A door lever is held by a catch plate; your part is the sliding bolt in front of that plate. Heights run up from the lock cylinder's axis, depths behind the door's face.

The plate reaches 9.3 mm up. On its face, 8.8 behind, a lip 1 mm high stands from 7.7 to 9.3. It pulls outward with 565 N. Until the plate is pressed in by 0.5 mm, the bolt must not be able to leave it. When the lever is shut, the plate comes from the front and must push the bolt up.

A fixed pad, 4.8 mm wide, takes the pull: 1.8 behind, 12.1 to 16.9 up. A sill lies 9.0 behind, up to 17.5. A solenoid pin of 2 mm, on a line 27 behind, pushes upward from 21 up, through 5 mm, with only about 2 N when hot. A return spring, bore 6.1, stands between 25.9 and 39.9 up on a line 23.5 behind; a guide there is 5.4 x 3.4 mm.

20,000 a year, greased.

Everything the bolt does happens in one side view, so it is a single outline 5 mm thick. That suits pressing and sintering; it is then hardened, resin sealed and nickel plated.

The tip is 5.2 mm up, which overlaps the plate by 4.1 mm; the 5 mm stroke clears it by 0.9 mm. A tooth 0.5 mm high behind the lip blocks the stroke until the plate is pressed in. The front is a 45 degree ramp for closing.

The pull acts 3.6 mm below the pad's edge. It tips the bolt, and the guide, 28 mm further up, holds it with 565 x 3.6 / 28 = 73 N. The 3 mm stem is the weakest section: 73 N x 14 mm on 7.5 mm³ gives 136 MPa, modest for hardened steel.

The body is cranked backward to reach the pin. Stem and spring lie 3.5 mm from the pin's line, so the small push hardly cocks the bolt.

The part in FreeCAD (millimetres):

```python
"""Locking bolt. The tooth hooks behind the keeper's lip: current alone opens nothing until the lever is pressed in."""

import FreeCAD as App
import Part
from FreeCAD import Vector

SIDES = (1, -1)
LOCK_Y = 48.5  # the cylinder's axis
KEEPER_Z = -8.8
LIP_H = 1
BOLT_W = 5
BOLT_Z = (-1.9, -8.8)
BOLT_TIP = LOCK_Y + 5.2
BOLT_NOSE = 1.6
BOLT_TOP = 90.8
TOOTH_Z = -8.3
NOTCH_Y, ARM_Y, ARM_Z, CRANK_Z = (54.9, 58.9), (69.5, 74.4), -28.6, (-15, -18)
STEM_Z = -23.5
STEM_T = 3
SILL_Y = 66

(front, rear), (low, high) = BOLT_Z, ARM_Y
notch, ramp, stem = KEEPER_Z + LIP_H, front - TOOTH_Z - BOLT_NOSE, [STEM_Z - s * STEM_T / 2 for s in SIDES]
profile = [
    (BOLT_TIP, TOOTH_Z), (NOTCH_Y[0], TOOTH_Z), (NOTCH_Y[0], notch), (NOTCH_Y[1], notch), (NOTCH_Y[1], rear),
    (SILL_Y + 1, rear), (low, CRANK_Z[0]), (low, ARM_Z), (high, ARM_Z), (high, stem[0]), (BOLT_TOP, stem[0]), (BOLT_TOP, stem[1]),
    (high, stem[1]), (high, CRANK_Z[1]), (low, front), (BOLT_TIP + ramp, front), (BOLT_TIP, TOOTH_Z + BOLT_NOSE),
]
points = [Vector(-BOLT_W / 2, y, z) for y, z in profile]
bolt = Part.Face(Part.makePolygon(points + points[:1])).extrude(Vector(BOLT_W, 0, 0))
edges = [e for e in bolt.Edges if e.BoundBox.XLength > BOLT_W / 2 and e.CenterOfMass.y > SILL_Y]
bolt = bolt.makeFillet(0.5, edges)

result = bolt
Part.show(result)
```
